Cover for the hoist's gearbox. Stations in mm start at the casing's end face; angles run from the front downward about the drum axis.
- Seam at 50.4: radius 158, and 66 about the third shaft. M8 screws on radius 149 at 24, 76, 104, 160, 200, 256, 284, 336°, one 214 in front; 8 mm dowels at 90, 270°.
- Ball bearings from 210: 47 x 14 on the axis; 52 x 15 on the second shaft, 55.7 front, 53.4 down; 62 x 17 on the third, 158.4 front. End float 0.3, but 0.7 on the axis, where the first shaft also floats with the hollow output shaft round it.
- Bearing bridge against 131, radius 125: M10 at 96, 186, 276°, dowels at 105, 285°. It pushes up with 17.5 - 4.1 = 13.4 kN.
- Wheels inside: radius 135 on the axis to 103; 90 on the third shaft, 136 to 170; 65 on the second, 180 to 204.

Splash oil, 54 below the axis; M16 plugs, the drain's with a head 8 high. Everything ends by 240. IP44. 2000 yearly.

Three bearing seats, a bridge and an oil bath in one deep shell would be slow to weld, and 2000 a year pay for a pattern. I cast it in GJL-300, with cores for the inside.

The wall is 7 mm. Round the drum axis the cover is a drum-like cup; toward the front it swells into a bulge that clears the 90 mm wheel by at least 6 mm. The 135 mm wheel passes the bosses of the seam's screws and dowels by 149 - 10 - 135 = 4 mm. The 65 mm wheel comes nearest to the cup's plain wall: its teeth reach 77.2 + 65.4 = 142.6 mm from the axis. If the cup narrowed to a radius of 151 at its end, the wall would stand at 144.8 at station 204. That would leave 2.2 mm, and a cored wall can lie 2 mm off. So the cup narrows only to 154, which puts the wall at 147.4 and leaves 4.8 mm. The seats of the two side plugs lie 152.5 mm from the axis; at 150.5 they would leave only about 3 mm of iron round their edges. At the seam the rim is 14 mm wide, and 9 round the third shaft; it feeds iron to the screw bosses as the casting freezes.

The bearings sit in bosses on the end wall, and five ribs run outward from the one on the axis. Behind all three a thicker panel reaches station 235 and stiffens the wall for the other two. Three ledges on the side wall take the bridge, so its 13.4 kN goes straight into the shell.

Seats, ledges, seam and their holes are machined in one set-up, because the gears need their centre distances. The dowels are pressed in here.

The filler is high on the side, the level plug 54 mm below the axis, and the drain low in the end wall, where its head just meets the 240 mm limit. The drain's boss runs into the rim of the end wall; 3 mm nearer the axis it would leave a gap of 0.4 mm there, too thin for moulding sand.

The model, in CadQuery:

```python
"""Gear cover. Z is the station along the drum axis; x points to the front and y down."""

import cadquery as cq
from math import acos, atan2, cos, degrees, hypot, radians, sin

K6 = 0.012
END_FLOAT = 0.3
OUTPUT_FLOAT = 0.4
SQUEEZED = 0.8
DRAFT = 1
POCKET_DRAFT = 2
CAST_FILLET = 3
RIB_FILLET = 2
BEARING = {"6204": (20, 47, 14), "6304": (20, 52, 15), "6305": (25, 62, 17)}
HELIX = 10


def gear(module, teeth, helix=0):
    """The pitch radius of a gear."""
    return module * teeth / 2 / cos(radians(helix))


PINION_1, WHEEL_1 = gear(2, 13, HELIX), gear(2, 63, -HELIX)
PINION_2, WHEEL_2 = gear(3, 19, -HELIX), gear(3, 57, HELIX)
PINION_3, WHEEL_3 = gear(4, 13, HELIX), gear(4, 65, -HELIX)
CENTRES_1, CENTRES_2, CENTRES_3 = PINION_1 + WHEEL_1, PINION_2 + WHEEL_2, PINION_3 + WHEEL_3
SECOND_ANGLE = acos((CENTRES_1 ** 2 + CENTRES_3 ** 2 - CENTRES_2 ** 2) / (2 * CENTRES_1 * CENTRES_3))
MAIN, SECOND, THIRD = (0, 0), (CENTRES_1 * cos(SECOND_ANGLE), CENTRES_1 * sin(SECOND_ANGLE)), (CENTRES_3, 0)
SEAM = 50
GASKET_T = 0.5
NECK_R = 66
COVER_R, COVER_END_R, COVER_WALL, COVER_END, COVER_RECESS, PANEL_END = 158, 154, 7, 234, 230, 235  # the end radius leaves the 65 mm wheel 4.8
COVER_RIM_W = 14  # at the seam; it feeds the screw bosses as the casting freezes
BULGE_R, BULGE_SPAN, BULGE_CORNER, BULGE_BLEND = 104, (80, 229), 18, 20
COVER_FACE, COVER_FLOOR = SEAM + SQUEEZED * GASKET_T, COVER_RECESS - COVER_WALL
PANEL_LOBES = [(*MAIN, 48), (*THIRD, 52), (40, 80, 44)]
SEAM_SCREW_R = 149
SEAM_SCREW_ANGLES = (24, 76, 104, 160, 200, 256, 284, 336)
COVER_BEARING_AT = 210
COVER_SEATS, COVER_RIBS = {"6204": MAIN, "6304": SECOND, "6305": THIRD}, (125, 170, 215, 260, 305)
COVER_FLOATS = {"6204": END_FLOAT + OUTPUT_FLOAT, "6304": END_FLOAT, "6305": END_FLOAT}  # the first shaft also floats with the hollow one
BRIDGE_SPAN = (108, 131)
BRIDGE_ARMS = (100, 190, 280)
BRIDGE_SCREW_R = 125
LEDGE_SPAN = 20
LEDGE_PAD = 3
LEDGE_PAD_W = 22
COVER_TAP_DEPTH = 21
DOWEL_DEPTH = 13
DOWEL_D = 8
DOWEL_HOLE = DOWEL_D - K6
DRAIN_AT, DRAIN_SEAT, FILLER_ANGLE, LEVEL_ANGLE, PLUG_AT, PLUG_R, PLUG_SEAT_D = (28.7, 126.9), 232, 235, 159.3, 170, 152.5, 28


def polar(r, angle):
    return r * cos(radians(angle)), r * sin(radians(angle))


def ring_of(r, angles):
    return [polar(r, angle) for angle in angles]


def radial(angle, r, station):
    """A place on a cylinder, with z pointing outward and y round it."""
    return (cq.Location((0, 0, 0), (0, 0, 1), angle) * cq.Location((r, 0, station))
            * cq.Location((0, 0, 0), (0, 1, 0), 90))


SEAM_SCREWS = [*ring_of(SEAM_SCREW_R, SEAM_SCREW_ANGLES), (CENTRES_3 + NECK_R - 10, 0)]
SEAM_DOWELS = ring_of(SEAM_SCREW_R, (90, 270))
BRIDGE_SCREWS = ring_of(BRIDGE_SCREW_R, [angle - 4 for angle in BRIDGE_ARMS])
BRIDGE_DOWELS = ring_of(BRIDGE_SCREW_R, [angle + 5 for angle in BRIDGE_ARMS[::2]])
SIDE_PLUGS = [radial(angle, PLUG_R, PLUG_AT) for angle in (FILLER_ANGLE, LEVEL_ANGLE)]
DRAIN_PLUG = cq.Location((*DRAIN_AT, DRAIN_SEAT))


def outline(*corners):
    """A polygon; a third number rounds that corner."""
    sketch = cq.Sketch().polygon([corner[:2] for corner in (*corners, corners[0])])
    for x, y, radius in [corner for corner in corners if len(corner) == 3]:
        sketch = sketch.reset().vertices(cq.selectors.NearestToPointSelector((x, y, 0))).fillet(radius)
    return sketch.reset()


def turned(*corners, at=MAIN, angle=360):
    """A piece that is round about z, from its radii and stations."""
    return cq.Workplane("XZ", origin=(*at, 0)).placeSketch(outline(*corners)).revolve(angle, (0, 0, 0), (0, 1, 0))


def band(*circles):
    """The outline of a band drawn tight round circles (x, y, radius), listed anticlockwise."""
    pairs = list(zip(circles, circles[1:] + circles[:1]))
    normals = [degrees(atan2(b[1] - a[1], b[0] - a[0]) - acos((a[2] - b[2]) / hypot(b[0] - a[0], b[1] - a[1]))) for a, b in pairs]

    def on(circle, angle):
        x, y = polar(circle[2], angle)
        return circle[0] + x, circle[1] + y

    sketch = cq.Sketch()
    for k, (a, b) in enumerate(pairs):
        before, after = normals[k - 1], normals[k]
        sketch = sketch.arc(on(a, before), on(a, before + (after - before) % 360 / 2), on(a, after))
        sketch = sketch.segment(on(a, after), on(b, after))
    return sketch.assemble().reset()


def pad(sketch, start, end, taper=0):
    """Extrudes a sketch between two stations."""
    return cq.Workplane("XY", origin=(0, 0, start)).placeSketch(sketch).extrude(end - start, taper=taper)


def boss(d, start, end, at=(MAIN,)):
    """Round bosses between two stations, at points or places."""
    cylinder = cq.Solid.makeCylinder(d / 2, end - start, cq.Vector(0, 0, start))
    return cq.Workplane("XY").pushPoints(at).eachpoint(lambda place: cylinder.moved(place), True)


def blend(body, *pieces, r=RIB_FILLET):
    """Fillets the roots at which the pieces of a body meet."""
    old = cq.Compound.makeCompound([edge for piece in pieces for edge in piece.edges().vals()])

    def is_root(edge):
        points = [cq.Vertex.makeVertex(*edge.positionAt(t).toTuple()) for t in (0.3, 0.6)]
        return any(point.distance(old) > 1e-3 for point in points)

    return body.edges().filter(is_root).fillet(r)


def lobed(main_r, lobe_r, blend):
    """The main circle with the lobe round the third shaft."""
    return (
        cq.Sketch()
        .circle(main_r)
        .push([THIRD])
        .circle(lobe_r)
        .clean()
        .reset()
        .vertices(">Y or <Y")
        .fillet(blend)
        .reset()
    )


def seam_opening():
    main_r, lobe_r = COVER_R - COVER_RIM_W, NECK_R - 9

    def on_rim(vertex):
        return (abs(hypot(vertex.X, vertex.Y) - main_r) < 0.01
                or abs(hypot(vertex.X - THIRD[0], vertex.Y - THIRD[1]) - lobe_r) < 0.01)

    return (
        lobed(main_r, lobe_r, 12)
        .push([*SEAM_SCREWS, *SEAM_DOWELS])
        .circle(10, mode="s")
        .clean()
        .reset()
        .vertices()
        .filter(on_rim)
        .fillet(CAST_FILLET)
        .reset()
    )


def bearing_pocket(name, start, at, relief=2, play=END_FLOAT):
    """A blind seat in a cover, relieved under the inner ring."""
    _, outside, width = BEARING[name]
    return (
        boss(outside, start - 1, start + width + play, [at])
        .union(boss(outside - 8, start, start + width + relief, [at]))
        .union(cq.Workplane(obj=cq.Solid.makeCone(outside / 2 + 1, outside / 2, 1, cq.Vector(*at, start))))
    )


def bulge(inset):
    sketch = lobed(COVER_END_R - inset, BULGE_R + 1 - inset, 36 + inset)
    return pad(sketch, BULGE_SPAN[0] + inset, BULGE_SPAN[1] - inset, DRAFT).faces("|Z").edges().fillet(BULGE_CORNER - inset)


def gear_cover_body():
    rim = COVER_END_R - 10
    body = turned((0, COVER_FACE), (COVER_R, COVER_FACE), (COVER_END_R, COVER_END, 8), (rim, COVER_END, 2), (rim - 3, COVER_RECESS, 3),
                  (0, COVER_RECESS))
    lobe = bulge(0)
    body = blend(body.union(lobe), body, lobe, r=BULGE_BLEND)
    neck = pad(lobed(COVER_R - 2, NECK_R, 12), COVER_FACE, BULGE_SPAN[0] + 10)
    body = blend(body.union(neck), body, neck, r=CAST_FILLET)
    panel = pad(band(*PANEL_LOBES), COVER_FLOOR, PANEL_END, POCKET_DRAFT).faces(">Z").edges().fillet(2.5)
    body = blend(body.union(panel), body, panel)
    return body.union(cq.Workplane(obj=cq.Solid.makeCone(16, 15, 4, cq.Vector(*DRAIN_AT, DRAIN_SEAT - 4))))


def gear_cover_room():
    """The room inside, round the ledges of the bridge, the bearing bosses and their ribs."""
    ledge, inner = BRIDGE_SPAN[1] + LEDGE_PAD, BRIDGE_SCREW_R - LEDGE_PAD_W / 2
    room = (
        pad(seam_opening(), COVER_FACE, BULGE_SPAN[0] + CAST_FILLET)
        .union(turned((0, BULGE_SPAN[0]), (COVER_R - COVER_WALL - 1, BULGE_SPAN[0], 1.5), (COVER_END_R - COVER_WALL, COVER_FLOOR, 6),
                      (0, COVER_FLOOR)))
        .union(boss(2 * NECK_R - 18, BULGE_SPAN[0] + CAST_FILLET, BULGE_SPAN[0] + 20, [THIRD]))
        .union(bulge(COVER_WALL))
    )
    for angle in BRIDGE_ARMS:
        arm = turned(
            (inner, BRIDGE_SPAN[1]), (inner + LEDGE_PAD_W, BRIDGE_SPAN[1]), (inner + LEDGE_PAD_W + LEDGE_PAD, ledge, CAST_FILLET), (COVER_R, ledge),
            (COVER_R, ledge + 44), (inner, ledge + 22, CAST_FILLET), angle=LEDGE_SPAN).rotate((0, 0, 0), (0, 0, 1), angle - LEDGE_SPAN / 2)
        room = blend(room.cut(arm), room, arm, r=CAST_FILLET)
    for d, places in ((PLUG_SEAT_D + 2, SIDE_PLUGS), (PLUG_SEAT_D - 2, [DRAIN_PLUG])):
        seats = boss(d, -13, 0, places)
        room = blend(room.cut(seats), room, seats)
    for angle in COVER_RIBS:
        rib = (
            cq.Workplane("YZ", origin=(20, 0, 0))
            .placeSketch(band((0, COVER_BEARING_AT + 6, 3), (0, COVER_FLOOR + 3, 4)))
            .extrude(COVER_R - 20)
            .rotate((0, 0, 0), (0, 0, 1), angle)
        )
        room = blend(room.cut(rib), room, rib)
    for name, at in COVER_SEATS.items():
        r = BEARING[name][1] / 2 + 8
        room = room.cut(turned((0, COVER_BEARING_AT), (r, COVER_BEARING_AT, 2), (r, COVER_FLOOR + 0.5, CAST_FILLET), (r + 4, COVER_FLOOR + 0.5),
                               (0, COVER_FLOOR + 2), at=at))
    return room


plugs = [*SIDE_PLUGS, DRAIN_PLUG]
part = gear_cover_body().cut(gear_cover_room())
for name, at in COVER_SEATS.items():
    part = part.cut(bearing_pocket(name, COVER_BEARING_AT, at, play=COVER_FLOATS[name]))
part = part.cut(boss(PLUG_SEAT_D, 0, 6, plugs))
part = part.cut(boss(16, -16, 0, plugs))  # M16 x 1.5
for face, screw, screws, dowels in ((COVER_FACE, 8, SEAM_SCREWS, SEAM_DOWELS), (BRIDGE_SPAN[1], 10, BRIDGE_SCREWS, BRIDGE_DOWELS)):
    part = part.cut(boss(screw, face, face + COVER_TAP_DEPTH, screws))
    part = part.cut(boss(DOWEL_HOLE, face, face + DOWEL_DEPTH, dowels))

result = part
```
